At the end of a glazing robot's side leg runs a 100 mm roller. This part closes the leg's end and holds the roller's axle.

What it has to do:
- Set the roller at either of two heights: about 5 mm off the floor for work, and at least 35 mm for travel. One person changes it with a hex key.
- Take the axle, a shoulder screw with a 16 mm shank and an M12 end 16 mm long. A sheet hood supports the screw's head on the roller's far side.
- Join the leg, a 60 mm square tube with 5 mm walls. It meets the inner face centred 103 mm above the floor.
- Carry the hood, 60 mm wide, whose underside is 147 mm above the floor.
- Bear 7.8 kN along the machine at the roller, or 7 kN upward.

Stay at least 30 mm off the floor. 240 a year.

Two roller heights mean two axle holes, and the leg's weld runs close to both. With a 50 mm roller radius, holes at 55 and 90 mm leave 5 and 40 mm under the roller. The lower hole's edge is 12 mm below the tube. The upper one opens into the tube's bore, 6 mm above its lower wall. So neither cuts the seam.

The part is 12 mm S355 plate, laser-cut, 72 wide and 113 high. That leaves 6 mm a side round the tube for the weld. The holes are tapped M12, since nobody could hold a nut inside the tube, and 12 mm of plate gives one diameter of thread. They are tapped after welding.

The lower corners are rounded to 8 mm. The plate ends 34 mm above the floor, so in travel it is lower than the roller.

CAD program (OpenSCAD, mm):

```openscad
// Fork plate.

$fn = 96;

LIGHT = 5;
PLATE = 12;
FORK_W = 72;
FORK_Z = [34, 152];
ROLLER_Z = [55, 90];  // the axle has two holes: 5 clear of the floor for work, 12 under the tube and its weld; and 40 clear for travel, inside the tube
CORNER_R = 8;
HOLE_D = 12;

half = FORK_W / 2;
low = FORK_Z[0];
high = FORK_Z[1] - LIGHT;

// A plate with its lower corners rounded.
module outline() {
    hull() {
        for (x = [-half + CORNER_R, half - CORNER_R])
            translate([x, low + CORNER_R]) circle(r = CORNER_R);
        translate([-half, low + CORNER_R])
            square([FORK_W, high - low - CORNER_R]);
    }
}

translate([0, PLATE, 0])
    rotate([90, 0, 0])
        linear_extrude(height = PLATE)
            difference() {
                outline();
                for (z = ROLLER_Z)
                    translate([0, z]) circle(d = HOLE_D);
            }
```
